A hoist lowers a 100 kg fixture over two upright steel posts on a robot. This part crowns each post and meets the fixture first.

- Post end: flat, 22 mm across on one post and 20 mm on the other, with an M5 thread 12 mm deep on its axis.
- The fixture's holes are lined with nickel-plated steel, 48.3 mm and 46.4 mm across. They may arrive well off centre and swinging.
- Touching must not score the lining.
- It must be replaceable by hand when worn, without disturbing the post.
- The same part fits both posts.
- Indoor use; 1,000 needed a year.

The tip should wear instead of the lining, so it is acetal: softer than nickel, slippery and tough enough for knocks.

At 22 mm across it is as wide as the thicker post's end. The smaller hole can hang (46.4 − 22) / 2 = 12.2 mm off centre and still pass over it untouched. The last 8.7 mm taper to a 9 mm flat. The taper turns aside a lining edge that lands on it. If the smaller hole hangs more than (46.4 − 9) / 2 = 18.7 mm off centre, its edge lands on the flat and stays there until the hoist lifts again.

A slimmer tip, 15 mm across, leaves a bare steel ledge round its foot, 3.5 mm wide on one post and 2.5 mm on the other. A lining that slides off the plastic lands on that ledge and can be scored. At 22 mm the tip shields both post ends. It overhangs the thinner one by (22 − 20) / 2 = 1 mm, so the foot has a 1 mm chamfer, which keeps the overhang from catching the fixture on its way up. The groove that the chamfer leaves on the thicker post lies under the tip's full width, out of the lining's way.

The posts must change too. 35 mm below its end each widens by 6 mm, to 28 mm and 26 mm across, in a square steel step. A lining more than (46.4 − 26) / 2 = 10.2 mm off centre lands on it and can be scored there. The posts' designer is asked to turn the step to a taper 4 mm high, the same slope as the tip's.

It is held by a set screw used as a stud between two M5 threads. A worn tip unscrews by hand. The thread is 12 mm deep and its drilled hole 14.4 mm, so a length of 17 mm leaves 2.6 mm of solid plastic above the hole, and 1.3 mm over the point that the drill leaves. The part is turned from rod and tapped on the lathe, and needs no finish.

The model, in build123d:

```python
"""Guide tip."""

from collections import namedtuple
from functools import cache
from build123d import *

UP, DOWN = (0, 0, 1), (0, 0, -1)
LEAD = 0.5  # lead-in chamfer of shafts and seats
THREAD_PITCH = {3: 0.5, 4: 0.7, 5: 0.8, 6: 1, 8: 1.25, 10: 1.5, 12: 1, 16: 1, 22: 1.5}
Bore = namedtuple("Bore", "at along kind d depth blind mouth")


def bores(kind, points, z, d, depth, along=DOWN, blind=False, mouth=0):
    """Holes that start at points in the plane z, or at points in space where z is None."""
    return [Bore(tuple(p) if z is None else (*p, z), tuple(along), kind, d, depth, blind, mouth) for p in points]


def tapped(points, z, size, depth, along=DOWN, blind=False):
    return bores("tap", points, z, size, depth, along, blind)


def run_out(hole):
    """Diameter and depth of what the drill leaves under a blind thread or a blind reamed hole."""
    if hole.kind == "tap":
        pitch = THREAD_PITCH[hole.d]
        return round(hole.d - pitch + 0.001, 1), hole.depth + 3 * pitch
    return round(hole.d - 0.3, 1), hole.depth + 0.5


@cache
def hole_form(hole):
    r = hole.d / 2
    points = [(0, 0.1), (hole.mouth / 2, 0.1), (hole.mouth / 2, 0), (r, r - hole.mouth / 2)] if hole.mouth else [(0, 0.1), (r, 0.1)]
    if hole.blind and hole.kind != "drill":
        core, deep = run_out(hole)
        points += [(r, -hole.depth), (core / 2, -hole.depth), (core / 2, -deep), (0, -deep)]
    else:
        deep = hole.depth + (0 if hole.blind else 0.5)
        points += [(r, -deep), (0, -deep)]
    with BuildPart() as form:
        revolve(outline(points, Plane.XZ), Axis.Z)
    return form.part


def drill(holes):
    """Takes the holes out of the part that is being built."""
    forms = [mouth_of(h) * hole_form(h._replace(at=None, along=None)) for h in holes]
    add(forms, mode=Mode.SUBTRACT, clean=False)


def at(point, z=UP, x=None):
    return Plane(origin=point, x_dir=x, z_dir=z).location


def mouth_of(hole):
    return at(hole.at, -Vector(hole.along))


def outline(points, plane=Plane.XY):
    """A polygon; a third number rounds that corner."""
    with BuildSketch(plane) as sketch:
        Polygon(*[p[:2] for p in points], align=None)
        for x, y, r in (p for p in points if len(p) == 3):
            fillet(sketch.vertices().sort_by_distance((x, y, 0))[0], r)
    return sketch.sketch


def stepped(*steps, lead=LEAD):
    """The (radius, z) line of a turned piece from its (diameter, length) steps, with the outer edges chamfered."""
    line, z = [], 0
    for k, (d, length) in enumerate(steps):
        r = d / 2
        before = steps[k - 1][0] / 2 if k else 0
        after = steps[k + 1][0] / 2 if k + 1 < len(steps) else 0
        line += [(r - lead, z), (r, z + lead)] if r - before > 1.5 * lead else [(r, z)]
        z += length
        line += [(r, z - lead), (r - lead, z)] if r - after > 1.5 * lead else [(r, z)]
    return line


def half_section(line, bore=None):
    bore = bore or [(0, line[0][1]), (0, line[-1][1])]
    return outline(line + bore[::-1], Plane.XZ)


TIP_THREAD = (5, 12)  # a set screw serves as a stud between pin and tip
# As wide as the thicker post's end; the chamfer brings its foot down to the width of the thinner one's.
GUIDE_TIP = stepped((22, 8.3), lead=1)[:-2] + [(11, 8.3), (4.5, 17)]
GUIDE_TIP_HOLES = tapped([(0, 0)], 0, *TIP_THREAD, UP, blind=True)

with BuildPart() as part:
    revolve(half_section(GUIDE_TIP), Axis.Z)
    drill(GUIDE_TIP_HOLES)

result = part.part
```
